A geostationary satellite listens to the whole Earth, 17 degrees wide, at 6 GHz, and this part forms the outer length of its horn. It continues a throat that flares at 16.5 degrees to the axis, and reaches 18 mm into a socket of the same taper, which is 47.8 mm in radius at that depth; its far end rests on a ring-shaped flange, 141 to 160 mm in radius, whose face lies 164.5 mm beyond the throat's end, and a radome sits on top. The inside must conduct without a step, air trapped outside the horn must escape during the ascent, and one is needed a year.

Carrying the throat's own 16.5 degree taper straight on gives a smooth inside and a mouth 201 mm across. At 6 GHz, with a 50 mm wavelength, the beam is about 70 × 50 / 201 = 17 degrees, the width asked for. The phase error at the rim stays at 201² / (8 × 50 × 354) = 0.29 wavelength.

The horn is spun from 1.5 mm aluminium 5052: a single round shell needs only one simple former. It is spun on a longer cone and its nose is milled off, which leaves a clean open end for the socket. There it is bonded with conducting epoxy, and it stays unpainted.

At the mouth the sheet turns out into a flat flange of 160 mm radius, which lies on the supporting ring and carries the radome. Four 4.5 mm holes at 120 mm radius, between mouth and ring, let the trapped air out.

The part in CadQuery (millimetres):

```python
"""Receiving horn, mouth up; z = 0 is its narrow end, 18 mm below the throat's end."""

import math
import cadquery as cq

VENT = 4.5  # lets out the air trapped round the horn in the ascent, far below cut-off
SHEET = 1.5
GUIDE_6GHZ = 36
HORN_H = 163
HORN_R = 160
FLARE, THROAT_L, THROAT_NECK, HORN_LAP = 16.5, 125, 12, 18
FLARE_SLOPE = math.tan(math.radians(FLARE))
FLARE_H = HORN_LAP + HORN_H + 2 * SHEET
FLARE_R = GUIDE_6GHZ / 2 + FLARE_SLOPE * (THROAT_L - HORN_LAP - THROAT_NECK)
HORN_VENTS = (120, 4, 0)

# the inside's corner is rounded to three thicknesses, about (bend_r, bend_z)
BEND = 3 * SHEET
bend_r = FLARE_R + FLARE_SLOPE * FLARE_H + BEND * math.tan(math.radians((90 - FLARE) / 2))
bend_z = FLARE_H - BEND


def polar(radius, angle):
    return radius * math.cos(math.radians(angle)), radius * math.sin(math.radians(angle))


def bend_start(radius):
    """Where the flare runs into the bend."""
    x, z = polar(radius, 180 - FLARE)
    return bend_r + x, bend_z + z


horn = (
    cq.Workplane("XZ")
    .moveTo(FLARE_R, 0)
    .lineTo(*bend_start(BEND))
    .tangentArcPoint((bend_r, FLARE_H), relative=False)
    .lineTo(HORN_R, FLARE_H)
    .lineTo(HORN_R, FLARE_H - SHEET)
    .lineTo(bend_r, FLARE_H - SHEET)
    .tangentArcPoint(bend_start(BEND - SHEET), relative=False)
    .lineTo(FLARE_R + SHEET / math.cos(math.radians(FLARE)), 0)
    .close()
    .revolve(360, (0, 0, 0), (0, 1, 0))
)

vent_r, vent_number, vent_first = HORN_VENTS
vents = (
    cq.Workplane("XY")
    .polarArray(vent_r, vent_first, 360, vent_number)
    .circle(VENT / 2)
    .extrude(FLARE_H + SHEET)
)

result = horn.cut(vents)
```
